Design the handle that winds a gramophone from its right side. Distances run outward from the flat floor of a threaded hole in the winding shaft. That hole is M8 and 14 mm deep, its inner 4 mm relieved, and winding clockwise must tighten the joint. A brass guide of 8.8 mm bore surrounds the crank from 19 to 36 mm. The cabinet's top overhangs to 46 mm, only 20 mm above the axis, and the table is 160 mm below. A wooden grip, 55 mm long and 24 thick with an 8.5 mm bore, turns on the crank's last 43 mm and is kept there by an M4 shoulder screw in its end, with 8 mm of thread. The shaft needs 1.2 N m, plus friction; the hand may push with up to 30 N. It is handled daily and always in view. 200 a year.

At 30 N a throw of 40 mm would just make 1.2 N m, with nothing left for friction. I take 70 mm, which needs 17 N and still keeps the hand well above the table.

The crank is one 8 mm rod of S355 steel, bent twice to a 12 mm radius at its middle line and nickelled. The arm stands 79 mm out, and the grip begins at 91 mm, so the knuckles pass the cabinet's top with 45 mm to spare.

The inner end has a right-hand M8 thread, 16 mm long, and seats on the hole's floor. The outer end is tapped M4 for the grip's screw.

If the guide gave no help, 30 N at the grip's middle would bend the thread at the shaft's mouth over 104 mm. With the torque added that makes about 136 MPa at the thread's root, well below 355.

The part in CadQuery (millimetres):

```python
"""Crank. The end at the origin is threaded M8."""

import cadquery as cq

WINDING_END = 130
CRANK_IN = 14
SHOULDER_THREAD = 8
ROD_D = 8
CRANK_R = 70
CRANK_BEND = 12
CRANK_X = 195
GRIP_ROD = 43
PITCH = {4: 0.7}


def bent(d, lead, radius, tail):
    """Rod from the origin up z: a straight, a bend toward +x, a straight."""
    rod = cq.Workplane("XY").circle(d / 2).extrude(lead)
    bend = (
        cq.Workplane("XY", origin=(0, 0, lead))
        .circle(d / 2)
        .revolve(90, (radius, 0), (radius, 1))
    )
    end = cq.Workplane("YZ", origin=(radius, 0, lead + radius)).circle(d / 2).extrude(tail)
    return rod.union(bend).union(end)


CRANK_SEAT = WINDING_END - CRANK_IN
CRANK_LEAD = CRANK_X - CRANK_BEND - CRANK_SEAT
GRIP_END = (CRANK_R, 0, CRANK_LEAD + 2 * CRANK_BEND + GRIP_ROD)

# M4 bore down into the grip end
d = 4
thread = SHOULDER_THREAD + 2
depth = thread + 3 * PITCH[d]
r = (d - PITCH[d]) / 2
grip_bore = (
    cq.Workplane("XZ", origin=GRIP_END)
    .polyline([
        (0, 0),
        (0, -depth - 0.6 * r),
        (r, -depth),
        (r, -thread),
        (d / 2, -thread),
        (d / 2, 0),
    ])
    .close()
    .revolve(360, (0, 0), (0, 1))
)

half = CRANK_R / 2 - CRANK_BEND
grip_half = (
    bent(ROD_D, GRIP_ROD, CRANK_BEND, half)
    .rotate((0, 0, 0), (0, 1, 0), 180)
    .translate(GRIP_END)
)
crank = bent(ROD_D, CRANK_LEAD, CRANK_BEND, half).union(grip_half).cut(grip_bore)

result = crank
```
